To climb a pool wall, a robot needs at least 0.45 L of buoyancy in each flank, at depths to 2.5 m. The room is 51.9 mm wide, between the chassis wall and the side cover. Positions are from the ground midway between the axles, rearward and up. Two chassis bosses, 12 mm across at the wall, stand at (-70, 35) and (50, 35), and pegs of the cover enter them. The part must clear the front wheel, of radius 80 about (-154, 87.5), a 12 mm screw well at (56, 85), sockets about 10 mm long and 6 mm high at (32, 114) and (63, 58), a 10 mm lead coupling lying lengthwise at height 124, and a cover rib up to height 17. One shape should serve both flanks. The yearly need is 40,000.

Buoyancy per gram is the whole task, so the part is closed-cell bead foam, steamed in a shut mould. It is 51 mm thick and fills the width but for 0.9 mm. The outline takes what the neighbours leave: it stays 4 mm off the front wheel, steps round the screw well and both sockets, and ends at height 116, under the coupling. That is about 104 cm² of face, and 104 x 5.1 = 530 cm³, which lifts about 5 N.

Two holes, 12.3 mm at their narrow end, slide over the bosses and locate the float. The cover then traps it, so it needs no glue or screws. The holes run right through to let the cover's pegs pass, and they widen toward one face while the outline narrows, so the block leaves the mould. Both faces are flat and the holes go through, so the same block serves the other flank.

The model, in CadQuery:

```python
"""Side float. Foam on the chassis' peg sockets, behind the side cover."""

import cadquery as cq

DRAFT = 1.0
LEAST_DRAFT = 0.52
FLANK_PEGS = [(-70, 35), (50, 35)]
PEG_D = 7.3
SIDE_FLOAT = [(-92, 22, 4), (62, 22, 6), (62, 44, 6), (46, 52, 6), (46, 76, 6), (22, 76, 4), (22, 108, 4), (14, 116, 4), (-70, 116, 6), (-70, 68, 30)]
SIDE_FLOAT_T = 51


def outline(corners):
    """The sketch through corners (u, v, radius)."""
    points = [(u, v) for u, v, _ in corners]
    sketch = cq.Sketch().polygon(points + points[:1])
    for u, v, r in corners:
        sketch = sketch.reset().vertices(cq.NearestToPointSelector((u, v, 0))).fillet(r)
    return sketch.reset()


sockets = (
    cq.Workplane("YZ")
    .pushPoints(FLANK_PEGS)
    .circle((PEG_D + 5) / 2)
    .extrude(SIDE_FLOAT_T, taper=-LEAST_DRAFT)
)

foam = (
    cq.Workplane("YZ")
    .placeSketch(outline(SIDE_FLOAT))
    .extrude(SIDE_FLOAT_T, taper=DRAFT)
    .cut(sockets)
)

result = foam
```
